This is the top plate of a two-blade mower deck slung between a robot's front and rear wheels. 40 a year.

Datum: x to the machine's left of centre, y rearward of the front axle, z above ground; mm.
- Blade motors stand on it with their seats at z 148, at (179, 514) and (-179, 402). Each has a 50 mm spigot and four M8 threads in a 74 mm square.
- Blades below sweep circles of 370 mm. Upright 3 mm skirts will hang under the plate's edge and must clear them.
- Positions are for the deck at mid-lift; raising it moves it up to 9 mm forward. Front tyres end at y 185. The casters behind swing forward to y 714.
- Two hanger ribs stand on it along x ±103 to ±107, from y 308 to 606.
- Cut grass leaves on the left, behind y 550, where there is no skirt.
- Each motor weighs 3 kg and gives up to 5 N m. Wet grass, stones.

The plate should be no larger than the two blade circles and their skirts need, since tyres and casters leave little room. Its edge therefore follows the circles in straight runs, which the skirts can be bent to. It stands at y 209 at the right front and y 707 at the left rear, with 5 mm between blade and skirt at both. That leaves 24 mm to the tyre, 15 with the deck raised, and 7 mm to the caster. Across, it measures 748 mm, and 868 over the deflector on the left, which lies clear of tyre and caster.

It is 3 mm S235, laser cut, so outline and motor holes come from one cut and the blades' spacing is as true as the cutting. Each motor gets a 50.3 mm hole for its spigot and four 9 mm holes.

Along the discharge opening no skirt stiffens the edge. There the plate runs on and is bent down into a deflector, with a 3 mm plate welded in at each end. The skirts are then welded on and the deck is powder coated.

Without the deflector, nothing would guard the discharge opening. The blade's tip passes 14 mm inside the deck's edge there, and at the motor's 3300 rpm it can throw a stone out to the left at 64 m/s. The deflector therefore spans the whole opening, reaches 120 mm out and comes down to z 91, level with the skirts' lower edge. That is 10 mm below the blades, so a stone that flies out level strikes it, while the grass drops out underneath. It stands 137 mm further out than the robot's bumper, which would miss a trunk or a leg in its way. The bumper's designer is therefore asked for a longer and stiffer left wing, out to x 500, and the robot must not run before that is fitted.

The model, in CadQuery:

```python
"""Deck top."""

import cadquery as cq

SIDES = (1, -1)  # left, right
CLEAR = {3: 3.4, 4: 4.5, 5: 5.5, 6: 6.6, 8: 9, 10: 11}  # clearance holes
PLATE = 3
DECK_Z = 148
DECK_LOW_Z = 91  # lower edge of the skirts and the deflector
DECK_HALF = 374
CHUTE_Y = 550
DEFLECTOR_L = 120  # its reach beyond the deck's edge
DECK_FRONT = [(371, 338), (270, 328), (180, 290), (-130, 209), (-215, 209), (-371, 226)]
DECK_REAR = [(-371, 516), (-280, 613), (-40, 613), (90, 707), (374, 707)]
SPINDLES = [(179, 514), (-179, 402)]  # staggered as far as the tyre ahead and the caster behind allow: the cuts overlap by 12
MOTOR_SCREWS = 74
SPIGOT_D = 50


def grid(x, y):
    return [(i * x / 2, j * y / 2) for j in SIDES for i in SIDES]


z, rear, reach = DECK_Z, DECK_REAR[-1][1], DECK_HALF + DEFLECTOR_L
rim = [(DECK_HALF, DECK_FRONT[0][1]), *DECK_FRONT, (-DECK_HALF, DECK_FRONT[-1][1]), (-DECK_HALF, DECK_REAR[0][1]), *DECK_REAR[:-1], (reach, rear), (reach, CHUTE_Y), (DECK_HALF, CHUTE_Y)]

top = cq.Workplane("XY", origin=(0, 0, z)).polyline(rim).close().extrude(-PLATE)
flap = cq.Workplane("XY").box(PLATE, rear - CHUTE_Y, z - DECK_LOW_Z, centered=False).translate((reach - PLATE, CHUTE_Y, DECK_LOW_Z))
top = top.union(flap)

# the bend, with an inside radius of the sheet's thickness
top = top.edges(cq.selectors.NearestToPointSelector((reach - PLATE, (CHUTE_Y + rear) / 2, z - PLATE))).fillet(PLATE)
top = top.edges(cq.selectors.NearestToPointSelector((reach, (CHUTE_Y + rear) / 2, z))).fillet(2 * PLATE)

for y in (CHUTE_Y + PLATE / 2, rear - PLATE / 2):  # the deflector's ends, welded in; a clipped corner clears the bend
    end = (
        cq.Workplane("XZ", origin=(0, y, 0))
        .polyline([(DECK_HALF - PLATE, DECK_LOW_Z), (reach - PLATE, DECK_LOW_Z), (reach - PLATE, z - PLATE - 4), (reach - PLATE - 4, z - PLATE), (DECK_HALF - PLATE, z - PLATE)])
        .close()
        .extrude(PLATE / 2, both=True)
    )
    top = top.union(end)

deck = cq.Workplane("XY", origin=(0, 0, z))
top = top.cut(deck.pushPoints(SPINDLES).circle((SPIGOT_D + 0.3) / 2).extrude(-4))
screws = [(x + u, y + v) for x, y in SPINDLES for u, v in grid(MOTOR_SCREWS, MOTOR_SCREWS)]
top = top.cut(deck.pushPoints(screws).circle(CLEAR[8] / 2).extrude(-4))

result = top
```
